A welding robot's cast iron foot is pushed sideways against a locating strip on its pedestal before it is bolted down. We need the piece that touches the strip, so that the casting itself isn't worn.

- Two per robot, 800 a year.
- The strip is 8 mm high, measured from the floor.
- Seat: a milled upright land, from the floor to 52 mm up. It reaches 8 to 10 mm to one side of the screw line and 14 mm to the other.
- Two M5 threads on that line, 14 and 38 mm above the floor. Button heads 9.5 mm across may stand on the outside.
- Rough casting beside the land stands up to 2 mm proud of it and must not touch the strip.
- Load: sliding a 161 kg robot by hand lever, about 350 N. Workshop dust and damp.
- It must be replaceable.

The pad only has to be flat, hard enough to slide against and proud of the casting. Laser-cut S235 plate does that without machining, and zinc keeps rust off.

At 4.76 mm thick it stands about 2.8 mm beyond the rough iron, so the strip meets the pad first. It is 20 mm wide, 10 mm each side of the screw line, so one edge overhangs the narrow side of the land by up to 2 mm, which steel this thick easily stands. It is 45 mm tall, reaches from 1 to 46 mm above the floor and stays within the 52 mm land.

The lower edge stands 1 mm above the foot's underside. The screws have 0.25 mm of play in their holes, so a pad flush with the underside could hang that far below the foot, and the robot would then stand on its pads. With the 1 mm, at least 0.75 mm stays free, and the pad still meets the upper 7 mm of the strip.

The Ø5.5 holes sit at 14 and 38 mm. The lower screw head ends 14 - 4.75 = 9.25 mm above the floor, so it clears the 8 mm strip by 1.25 mm. Corners have a 3 mm radius. The pad is symmetrical about its screw line, so one part serves both places. At 350 N, stress is no concern.

The model, in CadQuery:

```python
"""Datum pad, laid flat: x = 0 is the screw line, y is the height above the floor, and z runs outward from the land."""

import cadquery as cq

CLEARANCE = {2.5: 2.9, 3: 3.4, 4: 4.5, 5: 5.5, 6: 6.6, 8: 9, 10: 11, 12: 13}
PLATE = 4.76
PAD_SIZE = (20, 45)
PAD_LIFT = 1  # of the lower edge above the floor, so that the robot never stands on its pads
PAD_SCREWS = (14, 38)

pad = (
    cq.Workplane("XY")
    .box(*PAD_SIZE, PLATE, centered=(True, False, False))
    .translate((0, PAD_LIFT, 0))
    .edges("|Z")
    .fillet(3)
    .faces(">Z")
    .workplane(origin=(0, 0, PLATE))
    .pushPoints([(0, y) for y in PAD_SCREWS])
    .hole(CLEARANCE[5])
)

result = pad
```
